Under a shower door hangs a flexible strip that leads drips back inside. The door's lower rail is 490 mm long between its stiles and has a round slot of 4 mm, centred 2.4 mm above the rail's lower edge and open downward through a 2 mm slit; the strip is threaded in from one end through a 5.5 mm hole that is open at the bottom. When the door swings, the strip crosses a sill lip whose top lies 31 mm below the rail's edge, thousands of times in its life, and it should neither drag nor fold there; 10,000 a year, in warm, soapy water.

Dragging over the lip would wear a blade and flick water outward, so this one stops short: it hangs 30 mm below the rail and passes 1 mm above the lip. The price is that it seals by dripping behind the lip, not by touching the sill.

The section is constant, so I extrude it in TPE and cut it square to 490 mm, the rail's full length.

At the top is a 3.5 mm bead. In the 4 mm slot it has 0.5 mm of play, which a soft strip needs if it is to be pulled through half a metre without binding, and it is still too wide to drop through the 2 mm slit. The blade is 1.2 mm thick and passes the slit freely. Pinching the slot's ends keeps the strip from creeping out.

The part in FreeCAD (millimetres):

```python
"""Sweep."""

import math

import FreeCAD as App
import Part
from FreeCAD import Vector

PLAY = 0.5
SILL_H = 83
SILL_TOP = 69
WASHER = (13, 24, 2.5)
FLANGE_H = 2.5
BUSH_LONG = 40
LEAF_L = 564
LEAF_BOTTOM = SILL_TOP + FLANGE_H + BUSH_LONG + WASHER[2]
PIVOT_STILE_W = 34
STRIKE_STILE_W = 40
RAIL_L = LEAF_L - PIVOT_STILE_W - STRIKE_STILE_W
SWEEP_SLOT_D = 4
SWEEP_H = 2.4
SWEEP_T, SWEEP_CLEAR = 1.2, 1  # the blade is as long as the rail and passes just over the sill's lip; it drips behind that lip
SWEEP_DROP = LEAF_BOTTOM - SILL_H - SWEEP_CLEAR


def sweep_section():
    """A blade whose bead slides freely into the rail's slot and hangs on its lips."""
    bead = SWEEP_H - PLAY / 2
    r = (SWEEP_SLOT_D - PLAY) / 2
    half = SWEEP_T / 2
    neck = bead - math.sqrt(r**2 - half**2)
    x = -RAIL_L / 2
    neck_left = Vector(x, -half, neck)
    neck_right = Vector(x, half, neck)
    tip_right = Vector(x, half, half - SWEEP_DROP)
    tip_left = Vector(x, -half, half - SWEEP_DROP)
    edges = [
        Part.Arc(neck_left, Vector(x, 0, bead + r), neck_right).toShape(),
        Part.LineSegment(neck_right, tip_right).toShape(),
        Part.Arc(tip_right, Vector(x, 0, -SWEEP_DROP), tip_left).toShape(),
        Part.LineSegment(tip_left, neck_left).toShape(),
    ]
    return Part.Face(Part.Wire(edges))


blade = sweep_section().extrude(Vector(RAIL_L, 0, 0))

result = blade
Part.show(result)
```
